This is the spine of a launcher's feed column, in which balls of up to 40.6 mm are pushed up in single file. Heights are from the table on which the robot stands, depths backward from the balls' centre line. A rotor turns at height 91. Its 70-tooth gear, module 1, has a bore of 9 mm, and two smaller gears run on 3 mm steel pins at (-32, 118) and (-24, 139). All three lie 23.5 to 34.5 deep. The lane runs from 190 to 410, where an elbow sits on top, screwed from behind at (±28.5, 389) and from above at (±28, -0.8 deep). A clear cover closes the front, screwed from behind at (29, 365), (30.5, 262) and (±66, 142). Inside it, a gear cover shuts in the gears, carries their motor and takes the front ends of the pins; it is screwed on from the front at (-65, 110) and (50, 152). A scoop for the balls is screwed on from the front at (±46, 42), and its keel passes through the bottom rim. A coil spring at (18, 244) pushes each ball onto a switch. A steel bar that carries the column is screwed on behind at (±31, 203). This ball switch, a narrow circuit board and wires need room left of the lane, and a lead to the throwing head leaves through the left rim at 343. A round cable socket, with two screws 22.2 mm apart, goes on the back at (-24, 345). A jam puts 34 N on the gear teeth. Yearly need: 4,000.

Gears, lane and wiring must all line up, so one ABS moulding carries them.

Two walls, 44 mm apart, guide the balls. Behind them the balls roll on narrow ribs at 20.5 mm depth, half a millimetre beyond a 40 mm ball's radius, so there is little rubbing and no thick floor. Outside each wall is a compartment, and the left one takes switch, board and wires.

Lower down, the back widens and steps out to 37.5 mm to form a pan for the gears. The large gear turns on a moulded post of 8.7 mm. The steel pins press into blind bores of 2.95 mm.

The main core draws forward. Bosses at the top corners take the elbow's screws from above, and further bosses take those from behind. The room behind the top ones is an undercut to the main core, so a slide that draws up through the open top must form it, together with their pilot holes. A round seat on the back holds a cable socket.

CAD program (build123d, mm):

```python
"""Back channel."""

import functools
import math
from build123d import *

DRAFT = 0.6
PILOT = {2.2: 1.7, 2.9: 2.3, 4.2: 3.3}  # cored holes for ISO 7049 tapping screws
CLEAR = {2.2: 2.6, 2.9: 3.3, 4.2: 4.6}
BOSS = {2.2: 5, 2.9: 6.4, 4.2: 9}
DIMPLE = 0.6
GEAR_GATES = [(6.5, 0), (3.7, 0)]
SHUT_OFF = 3.5  # the lean of edges at which the halves of a mould shut on each other
RIM_Y, PLATE_Y, BACK_Y, PAN_Y, FLOOR_Y = 13, 23, 25.5, 35, 20.5
GUIDE_Y = -4
LANE = 22
COLUMN_TOP, NECK_Z, TOP_HALF, NECK_HALF = 410, 196, 35, 39.5
ROTOR_Z = 91
FEED_MOTOR = (-44, 149)
GEARS = [(0.6, 14, 60), (0.6, 14, 60), (1, 14, 70)]  # module, pinion, wheel of each stage
GEAR_Y = [(23.5, 25.7), (26.1, 29.3), (29.7, 34.5)]
POST_Y, POST_L = 21.6, 16  # the gear posts end in blind holes of channel and cover
BAR_SCREWS = [(-31, 203), (31, 203)]
SCOOP_SCREWS = [(-46, 42), (46, 42)]
GEAR_SCREWS = [(-65, 110), (50, 152)]
COVER_SCREWS = [(29, 365), (30.5, 262), (-66, 142), (66, 142)]
ELBOW_SCREWS = [(-28.5, 389), (28.5, 389)]
FLOOR_SCREWS, FLOOR_BOSS = [(-28, -0.8), (28, -0.8)], 16  # they tie the elbow's front to the lane walls
CHECK_SPRING = (17.8, 244)  # it leaves 36.3 of the lane free, so each ball bends it aside and is pushed onto the switch
SWITCH_AT, SWITCH_PITCH, SWITCH_Y = (-29.8, 237), 9.5, 3
LINK_BOARD_AT = (-29.6, 290)
LINK_BOARD_Y = 16
LINK_BOARD_PITCH = 77
SOCKET_AT = (-24, 345)
SOCKET_Y = 48
DIN_PITCH = 22.2
LEAD_NOTCH = (-34.2, RIM_Y + 2.5, 343)  # in the left rim, shut by the clear cover
SCOOP_ROWS = [(FLOOR_Y, 30, 86), (-25, 33, 86), (-60, 46, 100), (-96, 74, 117), (-132, 114, 134)]
sin = lambda a: math.sin(math.radians(a))
cos = lambda a: math.cos(math.radians(a))
tan = lambda a: math.tan(math.radians(a))
once = functools.cache


def level(axis, at):
    """The sketch plane square to an axis. Its coordinates are the other two axes, in the order x, y, z."""
    return {"x": Plane.YZ.offset(at), "y": Plane.XZ.offset(-at), "z": Plane.XY.offset(at)}[axis]


def both(half):
    """A symmetric outline from its right half."""
    return list(half) + [(-c[0], *c[1:]) for c in reversed(half) if c[0]]


def rect(u0, u1, v0, v1, r=0):
    return [(u0, v0, r), (u1, v0, r), (u1, v1, r), (u0, v1, r)]


def strip(path, width):
    """The outline of a wall along a path of (u, v) or (u, v, radius)."""
    points, sides = [Vector(c[0], c[1]) for c in path], ([], [])
    for k, (c, p) in enumerate(zip(path, points)):
        a = (p - points[k - 1] if k else points[1] - p).normalized()
        b = (points[k + 1] - p).normalized() if k + 1 < len(points) else a
        out = Vector(-(a + b).Y, (a + b).X) * (width / 2 / (1 + a.dot(b)))
        for side, s in zip(sides, (1, -1)):
            side.append(((p + out * s).X, (p + out * s).Y, c[2] - s * math.copysign(width / 2, a.cross(b).Z) if len(c) > 2 else 0))
    return sides[0] + sides[1][::-1]


def outline(corners, inset=0):
    """A closed line through corners (u, v) or (u, v, radius), set in by inset."""
    points = [Vector(c[0], c[1]) for c in corners]
    hand = math.copysign(1, sum(p.cross(q).Z for p, q in zip(points, points[1:] + points[:1])))
    turns = []
    for k, (c, p) in enumerate(zip(corners, points)):
        a, b = (p - points[k - 1]).normalized(), (points[(k + 1) % len(points)] - p).normalized()
        p = p + Vector(-(a + b).Y, (a + b).X) * (hand * inset / (1 + a.dot(b)))
        r = max(c[2] - inset * math.copysign(1, a.cross(b).Z * hand), 0.3) if len(c) > 2 and c[2] else 0
        half = math.radians(a.get_angle(b)) / 2
        turns.append((p - a * r * math.tan(half), p + (b - a).normalized() * r * (1 / math.cos(half) - 1), p + b * r * math.tan(half), r))
    edges = []
    for (start, mid, end, r), after in zip(turns, turns[1:] + turns[:1]):
        edges += ([Edge.make_three_point_arc(start, mid, end)] if r else []) + [Edge.make_line(end, after[0])]
    return Wire(edges)


def prism(axis, corners, a, b, inset=0, draft=DRAFT, edge=0, far=None):
    """An outline at a, extruded to b with draft, or lofted to the outline far. edge rounds the end at b."""
    end = level(axis, b)
    solid = Solid.make_loft([level(axis, a) * outline(corners, inset), end * outline(far or corners, inset + abs(b - a) * tan(draft) * (not far))], True)
    return solid.fillet(edge, solid.edges().filter_by(lambda e: all(abs(end.to_local_coords(e @ t).Z) < 1e-4 for t in (0, 0.5)))) if edge > 0 else solid


def rod(axis, spot, d, a, b, draft=0, far=None):
    """A cylinder from a to b; with draft, or another diameter at its far end, a cone."""
    start = level(axis, a).from_local_coords(spot)
    plane, far = Plane(start, z_dir=level(axis, b).from_local_coords(spot) - start), far or d - 2 * abs(b - a) * tan(draft)
    return Solid.make_cylinder(d / 2, abs(b - a), plane) if far == d else Solid.make_cone(d / 2, far / 2, abs(b - a), plane)


def brick(x0, x1, y0, y1, z0, z1):
    return Solid.make_box(abs(x1 - x0), abs(y1 - y0), abs(z1 - z0), Plane((min(x0, x1), min(y0, y1), min(z0, z1))))


def pad(*sizes, **more):
    add(prism(*sizes, **more))


def pocket(*sizes, **more):
    add(prism(*sizes, **more), mode=Mode.SUBTRACT)


def cut(*solids):
    add(list(solids), mode=Mode.SUBTRACT)


def bosses(axis, spots, d, a, b, draft=DRAFT, far=None):
    add([rod(axis, spot, d, a, b, draft, far) for spot in spots])


def holes(axis, spots, d, a, b, draft=0, far=None):
    cut(*[rod(axis, spot, d, a, b, draft, far) for spot in spots])


def pilots(axis, spots, size, mouth, end):
    """Cored holes for tapping screws of a size."""
    holes(axis, spots, PILOT[size] + 0.08, mouth, end, draft=0.52)


def ribs(axis, paths, width, a, b):
    add([prism(axis, strip(path, width), a, b) for path in paths])


def about(spot, pitch, angle=0):
    """Two holes, a pitch apart."""
    return [(spot[0] + s * pitch / 2 * cos(angle), spot[1] + s * pitch / 2 * sin(angle)) for s in (-1, 1)]


COLUMN_EDGE = both([(58, 28, 25), (76, 118, 30), (76, 160, 9), (NECK_HALF, NECK_Z, 10), (TOP_HALF, COLUMN_TOP)])
CENTRES = [m * (a + b) / 2 for m, a, b in GEARS]
ROTOR_AT = (0, ROTOR_Z)
POST_B = (CENTRES[2] * cos(140), ROTOR_Z + CENTRES[2] * sin(140))


def bearing(a, b):
    return math.degrees(math.atan2(b[1] - a[1], b[0] - a[0]))


TOWARD_A = bearing(POST_B, FEED_MOTOR) - math.degrees(math.acos(math.dist(POST_B, FEED_MOTOR) / 2 / CENTRES[1]))
POST_A = (POST_B[0] + CENTRES[1] * cos(TOWARD_A), POST_B[1] + CENTRES[1] * sin(TOWARD_A))
SWITCH_SCREWS = about(SWITCH_AT, SWITCH_PITCH, 90)
LINK_BOARD_SCREWS = about(LINK_BOARD_AT, LINK_BOARD_PITCH, 90)
SOCKET_SCREWS = about(SOCKET_AT, DIN_PITCH, 90)
LANE_LOW = 190
KEEL_NOTCH = rect(-20.5, 20.5, 20, SCOOP_ROWS[0][1] + 3)


def open_top(corners):
    return [(c[0], COLUMN_TOP + 10) if c[1] == COLUMN_TOP else c for c in corners]


def boss_cores(s):
    """What is cored from above at one side of the column's top: the room behind the boss for an elbow screw, and its pilot hole."""
    x, y = FLOOR_SCREWS[s > 0]
    return [prism("z", rect(s * (LANE + 1.9), x + s * 3.6, y + 3.2, PLATE_Y + 0.3), COLUMN_TOP, COLUMN_TOP - FLOOR_BOSS - 0.2),
            rod("z", (x, y), PILOT[2.9] + 0.08, COLUMN_TOP, COLUMN_TOP - FLOOR_BOSS + 2, 0.52)]


def lead_notch():
    x, y, z = LEAD_NOTCH
    return prism("x", rect(RIM_Y - 3, y + 2.5, z - 2.5, z + 2.5, 2.4), x + 1, x - 4, draft=0)


def gate_groove(post, r, face, way):
    """A ring in which the stub of a gear's gate runs free"""
    cut(rod("y", post, 2 * r + 2.8, face, face + way * DIMPLE, 15) - rod("y", post, 2 * r - 2.8, face, face + way * DIMPLE, -15))


@once
def make_back_channel():
    """Carries all of the column: the ribbed ball lane, a compartment at each side, the left one for the wiring, and the gear pan."""
    pan = [(-60, 165, 12), (0, 165, 14), (43, 106, 25), (43, 49, 30), (-43, 49, 30), (-58, 108, 25)]
    lane = LANE + 1.2
    with BuildPart() as p:
        pad("y", open_top(COLUMN_EDGE), RIM_Y, BACK_Y, draft=1, edge=1.5)
        pocket("y", open_top(COLUMN_EDGE), RIM_Y, PLATE_Y, inset=2, draft=1)
        pad("y", pan, BACK_Y, PAN_Y + 2.5, draft=1, edge=3)
        pocket("y", pan, PLATE_Y, PAN_Y, inset=2.3, draft=1)
        ribs("y", [[(x, LANE_LOW), (x, COLUMN_TOP + 5)] for x in (-lane, lane)], 2.4, PLATE_Y, GUIDE_Y)
        ribs("y", [[(0, LANE_LOW), (0, COLUMN_TOP + 5)]] + [[(-lane, z), (lane, z)] for z in (206, 256, 306, 356, 402)], 1.6, PLATE_Y, FLOOR_Y)
        for s, (x, y) in zip((-1, 1), FLOOR_SCREWS):
            pad("y", rect(s * lane, x + s * 3.3, COLUMN_TOP - FLOOR_BOSS, COLUMN_TOP + 5), y + 3.6, GUIDE_Y)
            cut(*boss_cores(s))
        cut(brick(-50, 50, -10, 30, COLUMN_TOP, COLUMN_TOP + 20))
        pocket("y", KEEL_NOTCH, RIM_Y, FLOOR_Y + 0.3, draft=SHUT_OFF)  # the scoop's keel passes the rim
        pocket("y", rect(-lane - 3, -lane + 3, SWITCH_AT[1] - 12, SWITCH_AT[1] + 16), GUIDE_Y, SWITCH_Y + 1, draft=1)
        pocket("y", rect(lane - 3, lane + 3, CHECK_SPRING[1] - 7, CHECK_SPRING[1] + 7), GUIDE_Y, FLOOR_Y, draft=1)
        bosses("y", [CHECK_SPRING], 8, PLATE_Y, FLOOR_Y)
        bosses("y", [CHECK_SPRING], 5, FLOOR_Y, FLOOR_Y - 4, draft=0)
        holes("y", [CHECK_SPRING], 2.2, BACK_Y, FLOOR_Y - 2)
        for spots, size, top in ((SWITCH_SCREWS, 2.2, SWITCH_Y), (LINK_BOARD_SCREWS, 2.2, LINK_BOARD_Y)):
            bosses("y", spots, BOSS[size] + 0.3, PLATE_Y, top)
            pilots("y", spots, size, top, min(top + 9, PLATE_Y + 0.5))
        bosses("y", BAR_SCREWS + ELBOW_SCREWS, 6, PLATE_Y, RIM_Y + 3)
        pilots("y", BAR_SCREWS + ELBOW_SCREWS, 2.9, BACK_Y, RIM_Y + 3)
        bosses("y", SCOOP_SCREWS + GEAR_SCREWS, BOSS[2.9], BACK_Y, BACK_Y + 8)
        pilots("y", SCOOP_SCREWS + GEAR_SCREWS, 2.9, PLATE_Y, BACK_Y + 8)
        holes("y", COVER_SCREWS, CLEAR[2.9], PLATE_Y, BACK_Y)
        bosses("y", [SOCKET_AT], 20.6, BACK_Y, SOCKET_Y)
        bosses("y", SOCKET_SCREWS, 5.6, BACK_Y, SOCKET_Y)
        holes("y", [SOCKET_AT], 16.4, SOCKET_Y, BACK_Y, draft=DRAFT)
        pilots("y", SOCKET_SCREWS, 2.2, SOCKET_Y, SOCKET_Y - 14)
        cut(rod("y", SOCKET_AT, 15.8, BACK_Y, PLATE_Y) & brick(-40, -lane - 1.4, 0, 30, 0, COLUMN_TOP))  # passes the plug on the socket's wires
        cut(lead_notch())
        bosses("y", [ROTOR_AT], 8.7, PAN_Y, PAN_Y - 6)  # the main gear's post
        holes("y", [ROTOR_AT], 4.6, PAN_Y + 2.5, PAN_Y - 4, draft=DRAFT)
        bosses("y", [POST_A], 6.6, PAN_Y, GEAR_Y[2][0])
        bosses("y", [POST_A, POST_B], 7, PAN_Y + 2.5, POST_Y + POST_L + 1)
        holes("y", [POST_A, POST_B], 2.95, GEAR_Y[2][0], POST_Y + POST_L)
        gate_groove(POST_B, GEAR_GATES[1][0], PAN_Y, 1)
    return p.part


result = make_back_channel()
```
